At the top of a drilling rig's mast, a short box section carries the rope sheaves; this part is its front wall and also its back wall, so 80 are needed a year. The side walls, 12 mm thick and 500 mm deep, stand 576 mm apart inside and have 150 mm openings, and the end flanges are 2420 mm apart. Hoisting pulls down with 200 kN on a rope in front of the mast and 200 kN on one behind it, at nearly equal distances, and the section stands in the weather.

The box around it gives the outline, 2420 x 576 mm. Thickness is what remains to be chosen, and the wall must neither be overstressed nor buckle.

I take 12 mm, as in the side walls, so that the corner welds join equal plates. The two ropes together press with 400 kN. Across the side openings, 22,200 mm² of section remains, which gives 18 MPa. A plate 576 mm wide and 12 mm thick, held along both long edges, buckles at about 330 MPa. The wall therefore needs no stiffener, and the reserve covers a rope that pulls out of line.

It is plain S355 plate, laser-cut and welded between the side walls. Without openings it serves at the front and the back alike.

The model, in CadQuery:

```python
"""Top face."""

import cadquery as cq

SKIN = 12
FLANGE = 30
MAST_W = 600
HIGH_JOINT = 18510
HEAD_JOINT = 20990
TOP_L = HEAD_JOINT - HIGH_JOINT - 2 * FLANGE

length = TOP_L

result = cq.Workplane("XY").box(length, MAST_W - 2 * SKIN, SKIN, centered=(False, True, False))
```
